- Guides the flat rod that releases a server rail's lock, limits its stroke, and seats the spring that centres it.
- Datum: a point on the underside of a 1 mm steel web; x along the rail, y across.
- Rod: 1.2 thick, 0.1 below the web, y 6.3 to 10.6. Between x ±19 it widens to y 3, with radii of 0.6 in the inner corners. Stroke ±5. The web's edge bends down 0.1 outside the rod and keeps it in on that side.
- Spring: 3 diameter, 22 long, axis at y 6 and 1.53 below the web, lying in a window of the rod. Up to 7 N.
- A thumb may push the rod against its stops with 20 N.
- Room: 1 above the web. Below it, 3.6 up to y 3, where rivets pass, and 4.4 beyond; y −8 to 10.5.
- 200,000 a year, dry indoor air.

Three jobs at three depths call for a casting, so this is die-cast zinc.

The plate is 54 long and 2.7 thick. A first recess, 1.4 deep, lets the rod slide with 0.1 below it. Where the rod widens, the recess is 48 long against the rod's 38, and its ends are the stops at ±5. The recess's two corners at y 6.1 are rounded to 0.8, because sharp ones would meet the 0.6 radii in the rod's inner corners first, at about 4.85. The extra 0.2 allows for a rod stamped with larger radii.

A deeper trough, 22 long and 3.2 wide, cradles the lower half of the spring. The rod's window holds the upper half, so the spring pushes back whichever way the rod moves. Only the pad under this trough goes 4.1 deep; it lies at y 3 to 9, clear of the passing rivets.

Five cast pegs of 2.5 go through the web and are peened to heads 0.7 high, inside the 1 mm allowed. They need no separate rivets. The walls have 1 to 2° of draft.

CAD program (CadQuery, mm):

```python
"""Rod holder. Carries the rod, stops it both ways and cradles its centring spring; five pegs are peened over the web."""

import cadquery as cq

T = 1
T_PLATE = 1.2
ROD_TRAVEL = 5
ROD_Y = (6.3, 10.6)
ROD_BULGE = (19, 3)
STOP_CORNER = 0.8  # more than the 0.6 in the rod's inner corners
SHELF_Y = 10.2
HOLDER_T = 2.7
HOLDER_PEGS = [(-22, -2.5), (-11, 1.5), (0, 0.5), (11, 1.5), (22, -2.5)]
HOLDER_PEG_D = 2.5
ROD_SPRING_D = 3
ROD_SPRING_L = 22
ROD_SPRING_Y = 6
DRAFT = 1


def patch(x0, x1, y0, y1, r):
    """A rounded rectangle between its edges."""
    return (
        cq.Sketch()
        .push([((x0 + x1) / 2, (y0 + y1) / 2)])
        .rect(abs(x1 - x0), abs(y1 - y0))
        .reset()
        .vertices()
        .fillet(r)
    )


staked = True

half, stop, shelf, low = 27, ROD_BULGE[0] + ROD_TRAVEL, -T_PLATE - 0.2, -ROD_SPRING_D - 0.05
head_d, head_h = HOLDER_PEG_D + 0.8, 0.7

part = (
    cq.Workplane("XY")
    .placeSketch(patch(-half, half, -5, SHELF_Y, 1))
    .extrude(-HOLDER_T, taper=-DRAFT)
)

spring_bed = (
    cq.Workplane("XY", origin=(0, ROD_SPRING_Y, -HOLDER_T))
    .placeSketch(cq.Sketch().rect(ROD_SPRING_L + 3, ROD_SPRING_D + 2.6).vertices().fillet(1))
    .extrude(-1.4, taper=2 * DRAFT)
)
part = part.union(spring_bed)

for reach, edge in ((half + 1, ROD_Y[0]), (stop, ROD_BULGE[1])):
    pocket = (
        cq.Workplane("XY", origin=(0, 0, shelf))
        .placeSketch(patch(-reach, reach, edge - 0.2, SHELF_Y + 1, 0.4))
        .extrude(-shelf, taper=-DRAFT)
    )
    part = part.cut(pocket)

# Rounded corners, so that the recess's ends stop the rod
stop_corners = cq.selectors.BoxSelector(
    (-stop - 0.1, ROD_Y[0] - 0.3, shelf + 0.1), (stop + 0.1, ROD_Y[0] - 0.1, -0.1)
)
part = part.edges(stop_corners).fillet(STOP_CORNER)

spring_pocket = (
    cq.Workplane("XY", origin=(0, ROD_SPRING_Y, low))
    .placeSketch(cq.Sketch().rect(ROD_SPRING_L, ROD_SPRING_D + 0.2).vertices().fillet(0.3))
    .extrude(-low, taper=-DRAFT)
)
part = part.cut(spring_pocket)

peg_h = T if staked else T + head_h * (head_d / HOLDER_PEG_D) ** 2
part = part.union(
    cq.Workplane("XY").pushPoints(HOLDER_PEGS).circle(HOLDER_PEG_D / 2).extrude(peg_h)
)
if staked:
    part = part.union(
        cq.Workplane("XY", origin=(0, 0, T))
        .pushPoints(HOLDER_PEGS)
        .circle(head_d / 2)
        .extrude(head_h)
    )

result = part
```
